Gripper fingers of aluminium are clamped to steel shafts by M5 nuts that pull 1,500 N. The shaft's shoulder is only 5.86 mm across, around a 4.98 mm shank, and would load the aluminium to about its yield. A washer between the two must spread the load and keep the finger square to the shaft.

The thread's crests, up to 4.976 mm, must pass through it. On some shafts a cross pin begins 1.8 mm from the shoulder and must stay free. The finger's hole has a mouth of 5.6 mm, and on those shafts a slot 2.25 mm wide runs across it. The jaw adds about 60 MPa at the shoulder. A year's production takes 12,000.

The shoulder touches the washer on a ring of just 7.2 mm². The nut puts 1,500 / 7.2 = 210 MPa there, and the jaw brings it to 270 MPa. That calls for a hard face, so the washer is turned from 420 stainless, hardened, and ground flat and in its bore.

At 9 mm across it rests on about 39 mm² of aluminium, or 31 mm² where the slot crosses. The finger then sees less than 50 MPa from the nut.

The thickness is 1.5 mm, which leaves 0.3 mm to the cross pin. The bore is 5.02 mm: it passes the thread and leaves 0.04 mm on the shank, so as little as possible of the narrow shoulder is lost.

CAD program (CadQuery, mm):

```python
"""Shoulder washer."""

import cadquery as cq

M5 = (5, 0.8, 4.2)
STUB_D = M5[0]
CLAMP_D = STUB_D + 0.02  # bore of finger and shoulder washer: it passes the crests of M5-6g with the shank's play
WASHER_D, WASHER_T = 9, 1.5
outside = WASHER_D
bore = CLAMP_D
height = WASHER_T

ring = cq.Workplane("XY").circle(outside / 2).circle(bore / 2).extrude(height)

result = ring
```
